- The underside of a robot's camera housing, which tilts 30° up and 15° down on a post that pans 90° each way.
- Datum: the middle of the tilt axis; x along it, y rearward, z up.
- Upper shell: meets this one through (±77, -125, -39), (±128, -122, 25), (±135, -65, -30) and (±96, 153, 22).
- Camera frame: underside at z = -48, M4 threads at (±62, -84) and (±52, 60).
- Four studs from the upper shell end at z = -51, with M4 threads at (±84, -82) and (±78, 56).
- Post: 30 (x) × 52 mm, up through the floor from a 60 mm neck whose top is at z = -86.
- A rubber boot with a 144 mm round flange seals the post's opening from inside, at z = -51.
- Mast top at z = -101.
- A 150 N hand on the middle of the housing's front edge, y = -119, comes down through the studs.
- Sun and rain; 200 a year.

The post needs a long opening, and the boot needs depth to move in. I give the floor a ball-shaped bowl, 84 mm in radius about the tilt axis. It can turn without changing its 2 mm gap to the neck. The slot leaves 1.5 mm or more on each side of the post.

ASA stands sunlight, and the shell is painted. All its outer facets face down, so a two-part mould opens without slides, which matters at 200 a year. Walls are 3 mm. Slot and screw holes taper for release.

The floor lies at z = -54. At full upward tilt its rear edge, 103 mm back, sinks to -98.3 and clears the mast by 2.7 mm. That is tight, but the studs' ends fix the floor's height.

At four 3 mm pads the shell hangs from the camera frame. The front studs stand 22 mm from its screws, so 95 N on each bends the floor with only 2.1 N m.

The model, in CadQuery:

```python
"""Head lower shell."""

import cadquery as cq


def at_y(y):
    return cq.Plane.ZX(origin=(0, y, 0))


def at_z(z):
    return cq.Plane.XY(origin=(0, 0, z))


def through(a, b, c, inside=(0, 0, 500)):
    """The plane of three points, facing away from inside."""
    a, b, c = cq.Vector(a), cq.Vector(b), cq.Vector(c)
    normal = (b - a).cross(c - a).normalized()
    return cq.Plane(a, b - a, normal if normal.dot(a - cq.Vector(inside)) > 0 else normal * -1)


def across(a, b, inside=(0, 0, 500)):
    """The plane of two points that runs along x."""
    return through((0, a[-2], a[-1]), (1, a[-2], a[-1]), (0, b[-2], b[-1]), inside)


def meet(*planes):
    """The point that three planes share."""
    (a, p), (b, q), (c, r) = [(plane.zDir, plane.zDir.dot(plane.origin)) for plane in planes]
    return (b.cross(c) * p + c.cross(a) * q + a.cross(b) * r) * (1 / a.dot(b.cross(c)))


def other(point):
    """The same point on the robot's other side."""
    return cq.Vector(-point.x, point.y, point.z)


def both(*points):
    return [*points, *((-x, y) for x, y in points)]


def beyond(plane, offset=0):
    """All that lies in front of a plane."""
    return cq.Workplane(plane).workplane(offset=offset).rect(2000, 2000).extrude(1000)


def cones(points, z, bottom_radius, top_radius, height):
    """Upright cones that stand at a height z."""
    cone = cq.Solid.makeCone(bottom_radius, top_radius, height)
    return cq.Workplane("XY", origin=(0, 0, z)).pushPoints(points).eachpoint(lambda place: cone.moved(place), True)


HEAD_WALL, BOWL_R, HEAD_FLOOR = 3, 84, -54
CORE = (0, 0, 0)
BROW, TEMPLE, LIP, CHEEK_LOW = (64, -119, 96), (117, -120, 70), (77, -125, -39), (135, -65, -30)
NAPE, TAIL, HEEL = (92, 135, 48), (96, 154, 22), (98, 103, HEAD_FLOOR)
FACE = across(BROW, LIP, CORE)
HEAD_SIDE = through(TEMPLE, CHEEK_LOW, TAIL, CORE)
CHEEK_TOP = meet(FACE, HEAD_SIDE, at_z(8))
LEFT_FACETS = [HEAD_SIDE, through(BROW, TEMPLE, NAPE, CORE), through(CHEEK_LOW, TAIL, HEEL, CORE), through(CHEEK_TOP, LIP, CHEEK_LOW, CORE),
               through(LIP, CHEEK_LOW, (75, -114, HEAD_FLOOR), CORE)]
ROOF = across(BROW, (124, 58), CORE)
HEAD_FACETS = [FACE, ROOF, across(NAPE, TAIL, CORE), across(TAIL, HEEL, CORE),
               across(LIP, (-114, HEAD_FLOOR), CORE), across((0, HEAD_FLOOR), (1, HEAD_FLOOR), CORE),
               *LEFT_FACETS, *(cq.Plane(other(facet.origin), normal=other(facet.zDir)) for facet in LEFT_FACETS)]
SHELL_SCREWS = both((62, -84), (52, 60))  # lower shell to cradle
PILLARS = both((84, -82), (78, 56))
CRADLE_Z = HEAD_FLOOR + 2 * HEAD_WALL  # the cradle's underside
YOKE_T = 30
TAIL_LAND, HEAD_BOX = TAIL[1] - 1.5, (340, 400, 270)  # a narrow flat takes the moulds' gates


def head_body(wall=0):
    """The head's faceted form with the ball of its neck, or the room inside a wall."""
    body = cq.Workplane("XY").box(*HEAD_BOX)
    for facet in (*HEAD_FACETS, at_y(TAIL_LAND)):
        body = body.cut(beyond(facet, -wall))
    ball = (
        cq.Workplane("XY")
        .sphere(BOWL_R - wall)
        .rotate((0, 0, 0), (0, 1, 0), -90)
        .cut(beyond(at_z(HEAD_FLOOR + wall)))
    )
    return body.union(ball)


def head_half():
    """All that lies nearer to the facets that face down: the shells meet in a mitre along the widest creases."""
    cells = []
    for own in (facet for facet in HEAD_FACETS if facet.zDir.z <= 0):
        cell = cq.Workplane("XY").box(*HEAD_BOX)
        for rival in (facet for facet in HEAD_FACETS if facet.zDir.z > 0):
            normal = rival.zDir - own.zDir
            distance = rival.zDir.dot(rival.origin) - own.zDir.dot(own.origin)
            cell = cell.cut(beyond(cq.Plane(normal * (distance / normal.dot(normal)), normal=normal)))
        cells.append(cell)
    half = cells[0]
    for cell in cells[1:]:
        half = half.union(cell)
    return half


def make_head_lower_shell():
    """Chin, cheeks and floor, with the ball of the neck slotted for the yoke."""
    half = YOKE_T / 2 + 1.5
    slot = (
        cq.Sketch()
        .polygon([(-half, -51.5), (half, -51.5), (half, 67), (-half, 67), (-half, -51.5)])
        .vertices()
        .fillet(3)
    )
    return (
        head_body()
        .cut(head_body(HEAD_WALL))
        .intersect(head_half())
        .union(cones(SHELL_SCREWS, HEAD_FLOOR + HEAD_WALL, 4.9, 4.6, HEAD_WALL))
        .cut(cones(SHELL_SCREWS + PILLARS, HEAD_FLOOR, 2.5, 2.35, 2 * HEAD_WALL))
        .cut(cq.Workplane(at_z(CRADLE_Z)).placeSketch(slot).extrude(-BOWL_R, taper=-2))
    )


result = make_head_lower_shell()
```
